- Lower half of a toy car's axle housing, with two mirrored gear trains. 200,000 a year.
- Datum, mm: axle line at mid-car; x toward the gears is negative, y across, z up. A lid meets it at z 0.
- Two 5 mm shafts in bushes 7.6 across and 5.5 long. Bush flanges bear at y ±10.95, facing inward, and ±71.5, facing outward.
- Gear pins, 2 x 25, at x -12.5 and -24. Gears run between y ±1.1 and ±10.8, up to 9.4 in radius.
- Motors at x -34: cans 20 x 15 x 25, flats level, front faces at y ±13.2, noses 6.15. Pinions project to y ±7.2. Solder tags point down, 22.5 behind the face; leads are already fitted. The lid's beds have end walls behind the cans, at y ±38.35, which keep the motors in mesh.
- Lid holes: 2.9 at (-17.5, ±18) and (8.8, ±50); 2.3 at (8.8, ±24).
- Feet rest at z -2, (-10, ±33), on bosses for 2.6 mm screws.
- The tubes' ends lie in half-round seats of the chassis, 11.04 across, from about y ±70 to ±72.
- Each outer bush carries up to 56 N. Grease must stay in.

Hand assembly decides the form: every shaft, pin and motor must lie in from above. The pins and bushes lie in half-round seats at the joint, whose mouths flare by 0.4 mm. The mould opens the same way and needs no slide.

- The motor's pinion would land on its gear. The bed is therefore open at its outer end and only 20.5 mm long. The motor drops in 3.4 mm outboard and slides into mesh, and its tags and leads stay clear of the bed.
- ABS walls are 1.5 mm round the gears. The tubes are 11 mm across, which leaves 1.7 mm round the bushes that carry the 56 N.
- A closed room for each train keeps the grease in, with a wall between them.
- A window under each motor can lets out heat.
- Four screw posts clamp the lid, and two 2.1 mm pegs align it before the screws go in.
- A 2 mm flange forms the feet.

The part in CadQuery (millimetres):

```python
"""Gearbox base."""

import math
import cadquery as cq

DRAFT = 1
SIDES = (1, -1)
BIG_L = 8
BIG_PILOT = 2.15
BIG_CLEAR = 2.9
BIG_BOSS = 5.4
TIP_ROOM = 0.7  # TIP_ROOM is left beyond a screw's tip
PIN_D = 2
PIN_FLOAT = 0.5
MODULE = 0.5
STAGES = [(10, 30, 0.3), (12, 34, 0.3), (14, 36, 0.2)]  # pinion, wheel, profile shift: 21.9 to 1
SPANS = [MODULE * (a + b) / 2 for a, b, _ in STAGES]
SECOND_X, FIRST_X, MOTOR_X = -SPANS[2], -SPANS[2] - SPANS[1], -sum(SPANS)
GEAR_FROM = 1.1
GEAR_TO = 10.8
GEAR_FLOAT = 0.5
LEAD_IN = 0.4
GEAR_PIN_L = 25
MOTOR_D, MOTOR_FLATS, MOTOR_L, MOTOR_NOSE_D, MOTOR_Y = 20, 15, 25, 6.15, 13.2  # 130-size can
BED_L = 20.5
CASE_T, CASE_R, CASE_W, FLANGE_T, TUBE_R, TUBE_END = 1.5, 9.8, 13.6, 2, 5.5, 71.5
SHAFT_D = 5
BUSH_D = 7.6
BUSH_L = 5.5
BUSH_Y = (GEAR_TO + 0.15, TUBE_END)  # where their flanges bear
LID_SCREWS, MOUNT_SCREW, LID_PEG = [(-17.5, 18), (8.8, 50)], (-10, 33), (8.8, 24)


def tan(degrees):
    return math.tan(math.radians(degrees))


def prism(x0, x1, y0, y1, r, z0, z1, draft=DRAFT):
    """A rectangle with corners of radius r at z0, drawn up or down to z1 and narrowing on its way."""
    face = cq.Sketch().rect(x1 - x0, y1 - y0)
    if r:
        face = face.vertices().fillet(r)
    plane = cq.Plane(((x0 + x1) / 2, (y0 + y1) / 2, z0), (1, 0, 0), (0, 0, z1 - z0))
    return cq.Workplane(plane).placeSketch(face).extrude(abs(z1 - z0), taper=draft)


def post(x, y, z0, z1, d, draft=0.6):
    """A round boss or core pin, d across at z0 and narrowing toward z1."""
    h = abs(z1 - z0)
    at, way = cq.Vector(x, y, z0), cq.Vector(0, 0, z1 - z0)
    return cq.Workplane(obj=cq.Solid.makeCone(d / 2, d / 2 - h * tan(draft), h, at, way))


def across(profile, y0, y1):
    """A side view (x, z), drawn from y0 to y1."""
    return profile.extrude(y0 - y1).translate((0, y0, 0))


def barrel(profile, y0, y1, draft=DRAFT):
    """A side view drawn from y0 to y1, whose ends lean in on the way up from the joint."""
    lean = 12 * tan(draft)
    ends = (
        cq.Workplane("YZ", origin=(-60, 0, 0))
        .polyline([(y0, 0), (y1, 0), (y1 - lean, 12), (y0 + lean, 12)])
        .close()
        .extrude(80)
    )
    return across(profile, y0 - 1, y1 + 1).intersect(ends)


def pair(shape):
    """A feature on the left and its mirror image on the right."""
    return shape.union(shape.mirror("XZ"))


def disc(x, r):
    return cq.Workplane("XZ").center(x, 0).circle(r)


def bed(grow):
    """The side view of a motor, above the joint."""
    r, top = MOTOR_D / 2 + grow, MOTOR_FLATS / 2 + grow
    a = math.asin(top / r)
    dx, mx, mz = r * math.cos(a), r * math.cos(a / 2), r * math.sin(a / 2)
    return (
        cq.Workplane("XZ")
        .moveTo(MOTOR_X + r, 0)
        .threePointArc((MOTOR_X + mx, mz), (MOTOR_X + dx, top))
        .lineTo(MOTOR_X - dx, top)
        .threePointArc((MOTOR_X - mx, mz), (MOTOR_X - r, 0))
        .close()
    )


def gear_case(grow):
    """The side view of the room round the gears, above the joint."""
    r, back, top = CASE_R + grow, MOTOR_X - 6 - grow, MOTOR_FLATS / 2 + 0.15 + grow
    return (
        cq.Workplane("XZ")
        .moveTo(r, 0)
        .threePointArc((0.8 * r, 0.6 * r), (0, r))
        .lineTo(FIRST_X - 1, r - 1.2)
        .lineTo(MOTOR_X + 2, top)
        .lineTo(back + 1, top)
        .lineTo(back, 0)
        .close()
    )


def seat(x, d):
    """Half a round seat above the joint, whose mouth flares to lead its pin or bush in."""
    r = d / 2
    meets = math.asin(r / (r + LEAD_IN))
    dx, z = r * math.sin(meets), r * math.cos(meets)
    return (
        cq.Workplane("XZ")
        .moveTo(x - dx, z)
        .threePointArc((x, r), (x + dx, z))
        .lineTo(x + r + LEAD_IN, 0)
        .lineTo(x - r - LEAD_IN, 0)
        .close()
    )


# the housing, above the joint: two motor beds, two gear rooms and a tube to each wheel
base = (
    barrel(gear_case(CASE_T), -CASE_W, CASE_W)
    .union(pair(barrel(bed(CASE_T + 0.15), MOTOR_Y - 1.9, MOTOR_Y + BED_L)))
    .union(barrel(disc(0, TUBE_R), -TUBE_END, TUBE_END))
)
for x0, x1, y in [
    (FIRST_X - 2, 0, LID_SCREWS[0][1] + 4),
    (-3, LID_SCREWS[1][0] + 3.3, LID_SCREWS[1][1] + 3.5),
    (MOUNT_SCREW[0] - 3.5, 2, MOUNT_SCREW[1] + 3.5),
]:
    base = base.union(prism(x0, x1, -y, y, 3, 0, FLANGE_T))

# the rooms for gears and motors, with their lead-in
motor_r, c = MOTOR_D / 2 + 0.05, LEAD_IN - 0.1
for profile, x0, x1, y0, y1 in [
    (gear_case(0), MOTOR_X - 6, CASE_R, GEAR_FROM - GEAR_FLOAT / 2, GEAR_TO + GEAR_FLOAT / 2),
    (bed(0.05), MOTOR_X - motor_r, MOTOR_X + motor_r, MOTOR_Y - 0.15, MOTOR_Y + MOTOR_L + 0.15),
]:
    base = base.cut(pair(barrel(profile, y0, y1, 0.7)))
    base = base.cut(pair(prism(x0 - c, x1 + c, y0 - c, y1 + c, 0, 0, 2 * LEAD_IN, 35)))

# motor noses, gear pins and axle
pin_end = (GEAR_PIN_L + PIN_FLOAT) / 2
base = (
    base.cut(pair(across(disc(MOTOR_X, (MOTOR_NOSE_D + 0.1) / 2), 5, 20)))
    .cut(across(seat(FIRST_X, PIN_D + 0.04), -MOTOR_Y, MOTOR_Y))
    .cut(across(seat(SECOND_X, PIN_D + 0.04), -pin_end, pin_end))
    .cut(pair(across(disc(0, (SHAFT_D + 1.2) / 2), 5, TUBE_END + 1)))
)
# the cans shed their heat here
base = base.cut(pair(prism(MOTOR_X - 4.5, MOTOR_X + 4.5, MOTOR_Y + 3, MOTOR_Y + 17, 1.5, 10, 6)))
for y0, y1 in ((BUSH_Y[0] - 2, BUSH_Y[0] + BUSH_L + 1), (BUSH_Y[1] - BUSH_L - 1, BUSH_Y[1] + 2)):
    base = base.cut(pair(barrel(seat(0, BUSH_D + 0.04), y0, y1, 0.7)))

# screws and pegs
for s in SIDES:
    for x, y in LID_SCREWS:
        base = base.union(post(x, s * y, 1, BIG_L - 0.3, BIG_BOSS))
        base = base.cut(post(x, s * y, -1, BIG_L - FLANGE_T + TIP_ROOM, BIG_PILOT))
    base = base.union(post(LID_PEG[0], s * LID_PEG[1], 0, -1.8, 2.1, 2))
    base = base.cut(
        cq.Workplane("XY", origin=(MOUNT_SCREW[0], s * MOUNT_SCREW[1], -1)).circle(BIG_CLEAR / 2).extrude(4)
    )

result = base.mirror("XY")
```
